Please design the body that joins motor and gear in the two largest joints of a robot arm. z = 0 is the gear's rear face; z runs toward the motor.

- Gear: recess Ø142, 1.5 mm deep. Twelve M6 screws on a 158 mm circle, the first at 15°, pass through into the housing. On the same circle, two M3 screws at 0 and 180° hold the gear on the bench. In front, a cup with Ø100 of free width is open to z = −22.
- Housing: bore Ø170, ledge face at z = 8, bore Ø146 beyond. A 4 mm pin at 90° on the screw circle clocks the unit.
- Shaft bearing 45 × 68 × 12 at z = −4 to 8; grease seal 45 × 62 × 8 in front of it.
- Stator Ø130, z = 17 to 57, windings 7 mm longer at each end; 0.7 mm air gap to the rotor.
- End plate: Ø130 spigot, shoulder at z = 78, M4 threads at z = 72, at 30, 150 and 280°.

The gear's 840 N·m peak passes to the housing here. 1,000 a year.

Everything here is round and has to run true, so the casing is turned from hollow bar. 6061 also leads the stator's heat to the housing.

Stator bore and bearing seat are cut in one chucking, because the air gap is only 0.7 mm. The end plate enters the same Ø130 bore, which lines up the second bearing.

An 8 mm flange lies between gear and ledge. The twelve screws clamp all three, and at 8 kN each they pass 12 × 8 × 0.15 × 0.079 = 1.14 kN·m by friction. A spigot 1.1 mm high centres the gear without touching the bottom of its recess.

Bearing and seal sit in an Ø80 hub that reaches 16 mm into the gear's cup, which shortens the joint. A lip between them stops the bearing. The wall round the stator is 6 mm, enough to sink the M4 heads, and its Ø142 outside clears the housing's bore by 2 mm all round.

CAD program (FreeCAD, mm):

```python
"""Motor casing 40. The gear's rear face, z = 0 in the brief, lies at z = 49 here; z runs toward the motor in both."""

import math
import FreeCAD as App
import Part
from FreeCAD import Vector

LEAD_IN = 0.5
SLIP = 0.06                      # off the diameter of a spigot
CLOSE = 0.02                     # off the diameter of a spigot that centres a gear or an encoder
DOWEL_FIT = 0.02                 # a dowel's holes: so much under in the one piece, and over in the other
SINK = 0.4                       # countersunk heads lie this far under a round face
GEAR_TURN = 15
HOLDING_ANGLES = (0, 180)
HOLDING_SCREW = (3, 25)
CASING_DOWEL_ANGLE = 90
PLATE_ANGLES = (30, 150, 280)
HAT_SPIGOT = 1.1

gear_d, gear_pcd, gear_screws, gear_screw = 170, 158, 12, (6, 60)
output_d = 140
casing_dowel = (4, 10)
casing_z, ledge_z = 49, 57
casing_d, casing_end, hub_d, hub_z = 142, 127, 80, 33
stator = (130, 81, 66, 40)
bearing, seal = ("6909", 45, 68, 12), (62, 8)
plate_z, plate_screw = 115, (4, 16)
bearing_z = ledge_z - bearing[3]
plate_screw_z = (plate_z + casing_end) / 2
CLEAR = {3: 3.4, 4: 4.5, 5: 5.5, 6: 6.6, 8: 9, 10: 11, 12: 13.5}


def polar(r, angle):
    return r * math.cos(math.radians(angle)), r * math.sin(math.radians(angle))


def circle_of(pcd, count, turn=0):
    return [polar(pcd / 2, turn + 360 * k / count) for k in range(count)]


def radial(d, z, angles):
    """Places round a cylinder, their z pointing outward."""
    places = []
    for a in angles:
        x, y = polar(d / 2, a)
        places.append(App.Placement(Vector(x, y, z), App.Rotation(Vector(0, 0, 1), Vector(x, y, 0))))
    return places


def R(radius):
    """Marks a corner of an outline as rounded; a plain number there is a chamfer."""
    return -radius


def outline(points):
    """The face inside points (r, z) or (r, z, corner)."""
    spots, runs = [Vector(p[0], 0, p[1]) for p in points], []
    for k, point in enumerate(points):
        here, corner = spots[k], point[2] if len(point) > 2 else 0
        back = (spots[k - 1] - here).normalize()
        on = (spots[(k + 1) % len(spots)] - here).normalize()
        half = back.getAngle(on) / 2
        reach = corner if corner >= 0 else -corner / math.tan(half)
        crest = None
        if corner < 0:
            crest = here + (back + on).normalize() * (-corner * (1 / math.sin(half) - 1))
        runs.append((here + back * reach, crest, here + on * reach))
    edges = []
    for (start, crest, end), (following, _, _) in zip(runs, runs[1:] + runs[:1]):
        if (end - start).Length > 1e-6:
            curve = Part.LineSegment(start, end) if crest is None else Part.Arc(start, crest, end)
            edges.append(curve.toShape())
        if (following - end).Length > 1e-6:
            edges.append(Part.LineSegment(end, following).toShape())
    return Part.Face(Part.Wire(edges))


def turned(points):
    """An outline (r, z) revolved about z."""
    return outline(points).revolve(Vector(0, 0, 0), Vector(0, 0, 1), 360)


def through(d, x, y):
    """A hole through the flange."""
    return Part.makeCylinder(d / 2, ledge_z - casing_z + 2, Vector(x, y, casing_z - 1))


def sunk(d, depth):
    """The seat of an ISO 10642 screw in a round wall."""
    rim, hole = 1.12 * d + SINK, CLEAR[d] / 2
    head = Part.makeCone(hole, rim + 1, rim + 1 - hole, Vector(0, 0, hole - rim))
    return head.fuse(Part.makeCylinder(hole, depth + hole - rim, Vector(0, 0, -depth)))


def casing_outline():
    stator_r, seat, seal_r = stator[0] / 2, bearing[2] / 2, seal[0] / 2
    spigot, nose = (hat_recess() - CLOSE) / 2, casing_z - HAT_SPIGOT
    return [(seal_r, hub_z, LEAD_IN), (hub_d / 2, hub_z, LEAD_IN), (hub_d / 2, nose, R(0.5)), (spigot, nose, 0.3),
            (spigot, casing_z), ((gear_d - SLIP) / 2, casing_z, 0.3),
            ((gear_d - SLIP) / 2, ledge_z, LEAD_IN), (casing_d / 2, ledge_z, R(0.5)),
            (casing_d / 2, casing_end, LEAD_IN), (stator_r, casing_end, LEAD_IN),
            (stator_r, stator[2]), (stator_r - 1.5, stator[2]), (stator_r - 1.5, ledge_z, R(1)),
            (seat, ledge_z, LEAD_IN), (seat, bearing_z),
            (seal_r - 1, bearing_z), (seal_r - 1, hub_z + seal[1]), (seal_r, hub_z + seal[1])]


def hat_recess():
    """Diameter at which the motor casing centres the gear."""
    return output_d + 2


def holding_holes():
    """Two screws hold the gear on the motor casing until the cartridge is in its housing."""
    return [polar(gear_pcd / 2, a) for a in HOLDING_ANGLES]


def gear_holes():
    return circle_of(gear_pcd, gear_screws, GEAR_TURN)


holes = [through(CLEAR[gear_screw[0]], x, y) for x, y in gear_holes()]
holes += [through(HOLDING_SCREW[0], x, y) for x, y in holding_holes()]
holes.append(through(casing_dowel[0] - DOWEL_FIT, *polar(gear_pcd / 2, CASING_DOWEL_ANGLE)))
for place in radial(casing_d, plate_screw_z, PLATE_ANGLES):
    seat = sunk(plate_screw[0], (casing_d - stator[0]) / 2 + 1)
    holes.append(seat.transformed(place.toMatrix()))

result = turned(casing_outline())
for hole in holes:
    result = result.cut(hole)

Part.show(result)
```
